The rating and the maker's data of a lever hoist must stay readable for its whole life outdoors, on the flat front of a painted lever of 2.5 mm steel sheet. Along the lever, measured from its pivot, the flat is free from 92 to 280 mm; it is 39 mm wide to each side of the middle up to about 190 mm and narrows beyond that. The selector's paddle, 13.5 mm wide, swings over the flat as far as 130 mm from the pivot, 4.8 mm above the sheet. The lever can be pierced where needed, except over two 14 mm spacers under the sheet, 128 mm from the pivot and 27 mm to each side, and over a bracket between them. Our deburring tumbler bends sheet thinner than 1 mm; we need 6,000 plates a year.

The plate should be large, so that the text is big, and it uses nearly the full width of the flat. It runs from 96 to 222 mm, is 76 mm wide at most and narrows toward the grip with the lever's edge. Its end corners have a 4 mm radius, so they do not catch gloves. The selector's paddle hides what lies under it, so the rating and the maker's data are to be printed beyond 130 mm.

Stainless 304 does not rust where the print gets scratched. It is blanked and pierced in 1 mm, which comes flat out of the tumbler, and then gets a white ground for the print.

Glue would let go in wet and knocks, so I rivet it. Six 3.2 mm holes take 3 mm rivets: a pair near each end, and a pair at 158 mm that keeps the long edges down. All of them miss the spacers and the bracket. The plate has no other holes: one without a rivet would hold nothing, and would only take room from the print and let water in behind the plate.

CAD program (CadQuery, mm):

```python
"""Nameplate."""

import cadquery as cq

NAMEPLATE_HALF, NAMEPLATE_T = [(96, 37.5), (169, 38), (222, 31.5)], 1  # stiff enough to be tumbled
NAMEPLATE_RIVETS = [(x, s * y) for x, y in ((100.5, 32.5), (158, 32), (216.5, 25)) for s in (1, -1)]

result = (
    cq.Workplane("XY")
    .polyline(NAMEPLATE_HALF + [(x, -y) for x, y in reversed(NAMEPLATE_HALF)])
    .close()
    .extrude(NAMEPLATE_T)
    .edges("|Z and (>Y or <Y)")
    .fillet(30)
    .edges("|Z and (>X or <X)")
    .fillet(4)
    .faces(">Z")
    .workplane(origin=(0, 0, 0))
    .pushPoints(NAMEPLATE_RIVETS)
    .hole(2 * 1.6)
)
```
